Design the screw that drives a small vertical lift, 300 a year. Zero is the face on which its two bearings sit. On one side, a pair of 8 x 19 x 6 mm bearings fills 0 to 12 mm, a sleeve of 8.1 mm bore reaches 15 mm, and an M8 x 1 lock nut reaches 21.5 mm. A coupling for a 6.35 mm shaft with a flat grips from 24.5 to 34.5 mm.

On the other side run two greased acetal nuts with a single-start, 29 degree thread, 9.5 mm outside, 3.175 mm lead and 7.2 mm bore. Over the stroke they cover 4.5 to 57 mm from zero. That end has no support. The lift asks 150 N at 300 rpm; a stall gives up to 0.95 kN and 0.7 N m. It runs in a cleanroom.

Plastic nuts want a smooth, rustless screw more than a hard one, so 303 will do. It turns cleanly and needs only passivation.

The inner rings need a shoulder. A collar of 10.5 mm, 2 mm thick, gives them 1.25 mm all round beside the 8 mm journal. The journal is threaded M8 x 1 from 13 mm, inside the sleeve, so the nut clamps sleeve and bearings before it runs out of thread. A short taper leads down to the 6.35 mm stub with its 0.6 mm deep flat.

The lift thread is 1.3 mm deep, which leaves a 6.9 mm core. Between thread and collar I turn a 5 mm relief, 6.7 mm across, where the tool can run out; the upper nut may enter it at the end of the stroke. This is the weakest section: 950 N on 35 mm² is 27 MPa, and 0.7 N m adds 12 MPa of shear. The thread runs on to 73.5 mm, and that end has a 60 degree centre hole to steady the slender bar while the thread is cut.

CAD program (build123d, mm):

```python
"""Lead screw, its axis along z. The brief's zero, the face on which the bearings sit, is at z = 126.5 here; bearings and stub are above it, the lift thread below."""

from math import radians, tan
from build123d import *

CENTRE = [(0, 2), (2 * tan(radians(30)), 0)]  # 60 degree centre hole in the lead screw
BEARING_Z = 126.5
JOURNAL_D = 8
COLLAR_D = 10.5
SCREW_D, LEAD, THREAD_DEPTH, FLANK = 9.5, 3.175, 1.3, 14.5
SCREW_END, THREAD_TOP, STUB_Z, STUB_TOP = 53, 119.5, 151, 161
STUB_D = 6.35  # mate: 1/4 inch shaft coupling


def block(xs, ys, zs, mode=Mode.ADD):
    with Locations((sum(xs) / 2, sum(ys) / 2, sum(zs) / 2)):
        Box(*(abs(b - a) for a, b in (xs, ys, zs)), mode=mode)


def turned(outline):
    """A round piece from its (radius, z) outline."""
    with BuildPart() as piece:
        with BuildSketch(Plane.XZ):
            Polygon(*outline, align=None)
        revolve(axis=Axis.Z)
    return piece.part


def thread_turn(radius, z, width, depth):
    """One turn of a 29 degree groove, as wide as given at the radius, and so deep toward the axis (outward, if negative)."""
    out = 0.2 if depth > 0 else -0.2
    mouth, root = width / 2 + 0.2 * tan(radians(FLANK)), width / 2 - abs(depth) * tan(radians(FLANK))
    with BuildPart() as groove:
        with BuildSketch(Plane.XZ):
            Polygon((radius + out, z - mouth), (radius + out, z + mouth), (radius - depth, z + root), (radius - depth, z - root), align=None)
        sweep(path=Helix(LEAD, LEAD, radius, center=(0, 0, z)), is_frenet=True)
    return groove.part


ROOT_D = SCREW_D - 2 * THREAD_DEPTH
GROOVE_W = 1.95  # at the crest
LEAD_SCREW = [*[(r, z + SCREW_END) for r, z in CENTRE], (ROOT_D / 2 - 0.1, SCREW_END), (SCREW_D / 2, SCREW_END + 1.4), (SCREW_D / 2, THREAD_TOP), (ROOT_D / 2 - 0.1, THREAD_TOP),
              (ROOT_D / 2 - 0.1, BEARING_Z - 2), (COLLAR_D / 2, BEARING_Z - 2), (COLLAR_D / 2, BEARING_Z), (JOURNAL_D / 2, BEARING_Z),
              (JOURNAL_D / 2, STUB_Z - 0.8), (STUB_D / 2, STUB_Z), (STUB_D / 2, STUB_TOP - 0.3), (STUB_D / 2 - 0.3, STUB_TOP), (0, STUB_TOP)]
STUB_FLAT = STUB_D / 2 - 0.6

groove = thread_turn(SCREW_D / 2, SCREW_END - LEAD, GROOVE_W, THREAD_DEPTH)
with BuildPart() as screw:
    add(turned(LEAD_SCREW))
    for i in range(round((THREAD_TOP - SCREW_END) / LEAD) + 2):
        add(Pos(0, 0, i * LEAD) * groove, mode=Mode.SUBTRACT)
    block((-STUB_D, STUB_D), (-STUB_D, -STUB_FLAT), (STUB_Z, STUB_TOP), Mode.SUBTRACT)

result = screw.part
```
